The block ends one long beam of a robot arm's triangular bed and carries the anchor of the cylinder that slews the arm.

- Datum: the middle of the long beam, measured along it. The bed's corner mitre crosses the centre line at 810 mm.
- On one side it joins the beam's hollow section, 70 mm wide, 140 mm high, wall 4 mm. On the other it meets the bed's nose, solid bar of the same outside size, at a 60° turn.
- An 18 mm anchor plate and its gusset are welded on top. The plate's nearest corner is at 708 mm.
- The cylinder pushes with up to 41 kN and pulls with up to 33 kN, 35 mm above the top face and at 30° to the beam. The force reverses with every slew.
- All joints are welded. Salt spray; painted with the bed.
- Two a year.

The force has to get from one small plate on top into all four walls of a thin beam. On the 4 mm wall itself, the anchor's toe would bend the top face at every reversal. So this end of the beam is solid: S355 flat bar, 70 × 140 mm, flush with its neighbours.

About the bar's centre the moment is 41 kN × 105 mm = 4.3 kN m, which gives only 19 MPa in the solid section. The load then enters the hollow beam round its whole edge.

I start the block at 680 mm. That keeps the square joint to the thin section 28 mm clear of the anchor plate. The other end is sawn at 30° for the corner, so the piece is 130 mm long on its centre line and weighs about 10 kg. Two saw cuts alone would leave no groove for the weld at the nose, where solid bar meets solid bar flush. So a bevel is ground all round the mitred end, 6 mm deep along the mitred face and at 30° to it. I ask the nose's designer for the same bevel round the end that meets this block. The two make a groove of 60°, and the weld is then deeper than the 4 mm walls that it feeds. Because the block is thick, it is preheated before welding.

The model, in FreeCAD:

```python
"""Anchor block."""

import math

import FreeCAD as App
import Part
from FreeCAD import Vector

TAN30 = math.tan(math.radians(30))

BED_LONG = 1660
BED_SECTION = (70, 140)
ANCHOR_BLOCK_FROM = 680  # the far beam's end and the bed's nose are solid bar, which leads the slew cylinder's force into all four walls of both long beams
WELD_BEVEL = 6  # deep along the mitred face; the nose needs the same, and the two make the weld's groove

w, h = BED_SECTION
end = (BED_LONG - w * TAN30) / 2  # on the bar's axis; +y is outward
middle = Vector(end, 0, 0)
out = Vector(1, -TAN30, 0).normalize()


def cut_off(shape, point, normal):
    """Remove all that lies beyond the plane through point."""
    return shape.cut(Part.makeCylinder(w + h, w + h, point, normal))


def saw():
    """A length of bar, with its mitred end."""
    bar = Part.makeBox(end + w * TAN30 - ANCHOR_BLOCK_FROM, w, h, Vector(ANCHOR_BLOCK_FROM, -w / 2, -h / 2))
    return cut_off(bar, middle, out)


def bevel_mitre(shape, deep):
    """Ground all round the mitred end, at 30 degrees to its face."""
    for side in (-1, 1):
        for edge in (Vector(TAN30, 1, 0) * (side * w / 2), Vector(0, 0, side * h / 2)):  # from the middle of the face
            way = Vector(edge).normalize()
            shape = cut_off(shape, middle + edge - way * deep, out + way * TAN30)
    return shape


result = bevel_mitre(saw(), WELD_BEVEL).removeSplitter()
Part.show(result)
```
